- Main beam under one belt of a two-belt tray conveyor.
- Datum: middle of the beam; x along it, z up.
- Belt: 20 mm wide T10, over the beam's centre line. Its teeth run at z = ±31.5. A glued slide channel, 25 mm wide with a 1.5 mm floor, lies between beam and upper run.
- Pulleys: 68 mm in diameter, shafts at x = ±720; one shaft can move in by 2 mm.
- Outer side: end plates, supports at x = -347, -47 and 347, magazines at x = -553 and 539, all with M6 screws in rows at z = ±15.
- Inner side: cylinders, stops and sensors with M5 screws in the same rows. Their places along x are set at assembly.
- Load: 100 N down at x = 539.
- Yearly need: 240.

So many units bolt to both sides, some at places found only at assembly, that drilled holes would be the wrong answer. A slotted 30 x 60 mm extrusion in 6063-T6 takes them all on slot nuts. Its slots lie 15 mm above and below the middle, which matches the screw rows, and their 8.2 mm mouths suit both M5 and M6 nuts.

The 60 mm height puts the upper face at z = 30; with the channel's 1.5 mm floor the belt's teeth are just supported. Below, the return run passes 1.5 mm clear.

I saw it to 1,366 mm. Each end then stops 37 mm from the shaft, 3 mm from the pulley, and 1 mm remains with the movable shaft fully in.

The section keeps about 260,000 mm⁴. The end load, 192 mm past its support, bends the overhang by 100 x 192³ / (3 x 70,000 x 260,000) = 0.013 mm.

CAD program (build123d, mm):

```python
"""Profile. Drawn with z along the beam and y up; the origin is the beam's middle."""

from build123d import *

PROFILE_W = 30
PROFILE_H = 60
PROFILE_L = 1366
SLOT_Z, SLOT_W, SLOT_LIP, SLOT_INSIDE, SLOT_DEPTH = 15, 8.2, 2.2, 16.5, 9
SIDES = (-1, 1)


def turned(point, angle):
    return Vector(*point).rotate(Axis.Z, angle).X, Vector(*point).rotate(Axis.Z, angle).Y


def slot_outline(centre, angle):
    """A T-slot that opens along the angle."""
    half = [(0, SLOT_W / 2), (-SLOT_LIP, SLOT_W / 2), (-SLOT_LIP, SLOT_INSIDE / 2), (-4.8, SLOT_INSIDE / 2), (-SLOT_DEPTH, SLOT_W / 2)]
    points = [turned((PROFILE_W / 2 + u, v), angle) for u, v in half + [(u, -v) for u, v in half[::-1]]]
    return [(x, y + centre) for x, y in points]


with BuildPart() as profile:
    with BuildSketch():
        RectangleRounded(PROFILE_W, PROFILE_H, 2)
        for s in SIDES:
            for angle in (0, 180, s * 90):
                Polygon(*slot_outline(s * SLOT_Z, angle), align=None, mode=Mode.SUBTRACT)
            with Locations((0, s * SLOT_Z)):
                Circle(3.4, mode=Mode.SUBTRACT)
        Polygon((-13, -4.5), (-8.5, -4.5), (-4, -9), (4, -9), (8.5, -4.5), (13, -4.5), (13, 4.5), (8.5, 4.5), (4, 9), (-4, 9), (-8.5, 4.5), (-13, 4.5), align=None, mode=Mode.SUBTRACT)
    extrude(amount=PROFILE_L / 2, both=True)

result = profile.part
```
